- Job: the soft layer between a forearm stump and the rigid socket of a powered hand. It must hang on the elbow without straps.
- Limb: from a scan, 64 x 56 mm at the elbow. Distances below run from the stump's end toward the elbow.
- Rigid socket: a cradle holds the first 54 mm. At the elbow its cavity is 68 x 61 mm. Its cut edge must not touch the skin.
- Two electrodes, 27 x 18 x 9.5 mm, on opposite sides at 24 mm, pressed on the skin and removable.
- Two M3 fixing points at 105 mm, one on each side; their nuts have 13 mm flanges on the skin side.
- The arm above the epicondyles, from about 85 mm, tolerates 10 mm of squeeze in all. The biceps tendon crosses the front of the rim.
- Load: 160 N pulling the socket off the arm.
- Worn all day against sweating skin; 200 a year, each to its own scan.

The part must stretch over the elbow and then hold 160 N, so it is silicone of 65 Shore A. Every limb differs, so sheet is laid up on a model of the limb and cured between two printed shells, with no steel tool.

The wall is 2 mm. Above the epicondyles each wing thickens inward by 4 mm, so the opening closes in by 8 mm, within what the arm tolerates. A band 15 mm wide and 3 mm thick joins the wings behind the arm and keeps them from spreading.

The rim rolls over the rigid socket's edge as a rounded bead, and is relieved over a 22 mm width at the tendon. Each electrode sits in a raised collar whose window is 26 x 17 mm, so it stretches by 0.5 mm on each side and grips without screws. At the fixing points, 13.4 mm recesses on the skin side sink the nuts' flanges, which spread the clamping over soft material. They are cut after the band is added and run through its ends, which start 4 to 5 mm from the screws' axes: otherwise the band would fill about 2 mm of each recess at the edge, where the flange, 6.5 mm in radius, must lie.

CAD program (build123d, mm):

```python
"""Inner socket. x runs from the elbow toward the hand, with the stump's end at x = -124; y points to the back of the elbow, and the wings stand on either side in z."""

import math
from functools import cache
from build123d import *

X, Y, Z = Vector(1, 0, 0), Vector(0, 1, 0), Vector(0, 0, 1)
RING_Z = (-24, -20)
SOCKET_ROWS = [(-256, -32, 41.5, -33, 33), (-206, -32, 41.5, -33, 33), (-190, -29, 41, -32.7, 32.7), (-168, -26.3, 38.5, -31, 31), (-137, -25.3, 35, -29.5, 29.5),
               (-107, -24.3, 32, -27.8, 27.8), (-77, -23.2, 28.8, -25.8, 25.8), (-47, -22.7, 25.4, -23.8, 23.8), (-22, -22.4, 22.4, -22.4, 22.4)]
LINER_ROWS = [(-258, -29.2, 38.7, -30.2, 30.2), (-207, -29.2, 38.7, -30.2, 30.2), (-190, -26.1, 37.5, -28.5, 28.5), (-176, -23.8, 34, -23.5, 23.5), (-162, -20, 29.5, -19.5, 19.5),
              (-135, -14, 22.5, -16.5, 16.5), (-126, -8.5, 17, -12, 12), (-122, -1, 9.5, -5, 5)]  # the last row is the liner's closed end, 2 mm beyond the stump's
WING_PADS = [(-260, 4), (-236, 4), (-212, 0)]  # x, and what each wing gains inside
ELBOW_BAND = Plane(origin=(-234, -8, 0), x_dir=-X, z_dir=-Y).location * Rot(0, 30, 0)
BAND_REACH, BAND_SPAN, BAND_R, BAND_W, BAND_T = 16, 53, 20, 15, 3
LINER_T = 2
SOCKET_RIM = [(-184, -40), (-185, -29), (-191, -24.5), (-204, -23), (-220, -21.5), (-233, -17.5), (-238, -10), (-235, -2), (-226, 6), (-216, 17), (-208, 30), (-204, 48)]
LINER_RIM = [(-190, -40), (-191, -31), (-196, -27.5), (-208, -26.5), (-224, -25.5), (-237, -21), (-244, -12), (-241, -2), (-230, 8), (-219, 19), (-211, 31), (-208, 48)]
ELBOW_SCREW, ELBOW_SEATS = (-229, -10.5), (-0.3, -5)
ANCHOR_D = 13
TENDON_AT, TENDON_L, TENDON_W = (-232, -17, 0), 81, 22
ELECTRODE, ELECTRODE_AT = (27, 18, 9.5), (-148, 4.5, 14.4)
ELECTRODE_GRIP = 0.5  # the liner's collar is stretched so far on each side as the electrode is pushed in


def rod(at, along, d, length):
    return Solid.make_cylinder(d / 2, length, Plane(Vector(at), z_dir=along))


def eased(rows, count):
    """Rows at even steps, on curves that pass through the given ones and never overshoot them."""
    steps = [math.hypot(b[0] - a[0], max(abs(v - u) for u, v in zip(a[1:5], b[1:5]))) for a, b in zip(rows, rows[1:])]
    rates = [[(v - u) / h for u, v in zip(a, b)] for a, b, h in zip(rows, rows[1:], steps)]
    slopes = [rates[0], *([2 * p * q / (p + q) if p * q > 0 else 0 for p, q in zip(a, b)] for a, b in zip(rates, rates[1:])), rates[-1]]
    out = []
    for i in range(count):
        s, k = i * sum(steps) / (count - 1), 0
        while k < len(steps) - 1 and s > steps[k]:
            s, k = s - steps[k], k + 1
        t, h = s / steps[k], steps[k]
        out.append([(1 + 2 * t) * (1 - t) ** 2 * a + t * (1 - t) ** 2 * h * p + t * t * (3 - 2 * t) * b + t * t * (t - 1) * h * q
                    for a, b, p, q in zip(rows[k], rows[k + 1], slopes[k], slopes[k + 1])])
    return out


def oval(above, below, count):
    """Points round a unit superellipse, from near its lowest one."""
    for k in range(count):
        c, s = math.cos(a := 2 * math.pi * (k + 0.5) / count - math.pi / 2), math.sin(a)
        n = above if s > 0 else below
        r = (abs(c) ** n + abs(s) ** n) ** (-1 / n)
        yield r * c, r * s


def skin(rings):
    """A smooth solid through closed rings of points, each drawn as two tangent halves."""
    wires = []
    for ring in rings:
        n = len(ring)
        slope = [(ring[(i + 1) % n] - ring[i - 1]) / 2 for i in (0, n // 2, 0)]
        wires.append(Wire([Edge.make_spline([*ring, ring[0]][k * n // 2:(k + 1) * n // 2 + 1], slope[k:k + 2], parameters=list(range(n // 2 + 1)), scale=False) for k in (0, 1)]))
    return Solid.make_loft(wires)


def body(rows, inset=0.0, count=16, around=24, warp=Vector):
    """A smooth solid along x through the rows, with its skin moved in by inset."""
    rows = eased([(*r, 2, 2, 0)[:8] for r in rows], count)
    rings = []
    for k, row in enumerate(rows):
        a, b = rows[max(k - 1, 0)], rows[min(k + 1, count - 1)]
        y0, y1, z0, z1 = (row[i] + inset * min(math.hypot(1, (b[i] - a[i]) / (b[0] - a[0])), 1.5) * (1 if i % 2 else -1) for i in range(1, 5))
        x, (above, below, mid) = row[0], row[5:]
        rings.append([warp(x, (y0 + y1) / 2 + c * (y1 - y0) / 2, mid + s * (z1 - mid if s > 0 else mid - z0)) for c, s in oval(above, below, around)])
    return skin(rings)


def trim(edge, *corners, plane=Plane.XY):
    """All that lies between a curved trim line and some corners, right through the piece."""
    with BuildPart() as part:
        with BuildSketch(plane):
            with BuildLine():
                Spline(*edge)
                Polyline(edge[-1], *corners, edge[0])
            make_face()
        extrude(amount=50, both=True)
    return part.part


def stadium(frame, length, width, z0, z1, corner=None):
    with BuildPart() as part:
        with BuildSketch(Plane(frame).offset(z0)):
            RectangleRounded(length, width, corner) if corner else SlotOverall(length, width)
        extrude(amount=z1 - z0)
    return part.part


CUT, KEEP = Mode.SUBTRACT, Mode.INTERSECT


@cache
def socket_form(inset=0.0):
    rows = [(SOCKET_ROWS[0][0] - inset / 4, *SOCKET_ROWS[0][1:]), *SOCKET_ROWS[1:-1], (SOCKET_ROWS[-1][0] + inset / 4, *SOCKET_ROWS[-1][1:])]
    return body(rows, inset, count=22, around=16)


def before(edge):
    return trim(edge, (RING_Z[0], edge[-1][1]), (RING_Z[0], edge[0][1]))


def elbow_screw(side):
    """On the socket's wing, z out of its surface."""
    _, y0, y1, _, half = SOCKET_ROWS[0]
    c = (ELBOW_SCREW[1] - (y0 + y1) / 2) / ((y1 - y0) / 2)
    s = side * math.sqrt(1 - c * c)
    return Plane((*ELBOW_SCREW, s * half), x_dir=X, z_dir=(0, 2 * c / (y1 - y0), s / half)).location


def electrode_seat(side):
    return Plane((*ELECTRODE_AT[:2], side * ELECTRODE_AT[2]), x_dir=X, z_dir=Z * side).location


def limb_form():
    _, y0, y1, z0, z1 = LINER_ROWS[0]
    return body([*((x, y0, y1, z0 + pad, z1 - pad) for x, pad in WING_PADS), *LINER_ROWS[1:-1], (LINER_ROWS[-1][0] - LINER_T, -5, 13.5, -9, 9)], LINER_T, count=25, around=16)


def elbow_band():
    with BuildPart() as band:
        with BuildSketch():
            with Locations((BAND_REACH - BAND_SPAN / 2, 0)):
                RectangleRounded(BAND_SPAN, BAND_SPAN, BAND_R)
                RectangleRounded(BAND_SPAN - 2 * BAND_T, BAND_SPAN - 2 * BAND_T, BAND_R - BAND_T, mode=CUT)
        extrude(amount=BAND_W / 2, both=True)
        fillet(band.faces().filter_by(Axis.Z).edges(), 1.2)
        split(bisect_by=Plane.YZ)
    return ELBOW_BAND * band.part


def liner_form():
    """The inner socket, not yet hollow."""
    with BuildPart() as bead:  # the rim, rolled over the outer socket's edge
        add(socket_form(-0.6))
        add(before(LINER_RIM) - Pos(-0.3, -0.15, 0) * trim(SOCKET_RIM, (-204, 60), (0, 60), (0, -50), (-184, -50)), mode=KEEP)
        fillet(min(bead.faces().filter_by(GeomType.EXTRUSION), key=lambda f: f.bounding_box().min.X).edges(), 1.8)
    with BuildPart() as part:
        add(body(LINER_ROWS, count=26, around=16))
        add(Pos(-2, -1, 0) * before(SOCKET_RIM), mode=KEEP)
        add(bead.part)
        for side in (-1, 1):
            add(stadium(electrode_seat(side), ELECTRODE[0] + 3.4, ELECTRODE[1] + 3.4, -4, 6, 4.5))
        add(stadium(Plane(TENDON_AT, x_dir=X, z_dir=-Y).location, TENDON_L, TENDON_W, 0, 20), mode=CUT)  # relief for the biceps tendon
        for side in (-1, 1):
            add(stadium(electrode_seat(side), ELECTRODE[0] - 2 * ELECTRODE_GRIP, ELECTRODE[1] - 2 * ELECTRODE_GRIP, -6, 12, 3 - ELECTRODE_GRIP), mode=CUT)
    return part.part


with BuildPart() as part:
    add(liner_form())
    add(limb_form(), mode=CUT)
    add(elbow_band())
    for side in (-1, 1):  # screw holes and flange recesses, cut last so that they run through the band's ends too
        add([elbow_screw(side) * rod((0, 0, 0), -Z, 4.2, 8), elbow_screw(side) * rod((0, 0, ELBOW_SEATS[1]), -Z, ANCHOR_D + 0.4, 6)], mode=CUT)

result = part.part
```
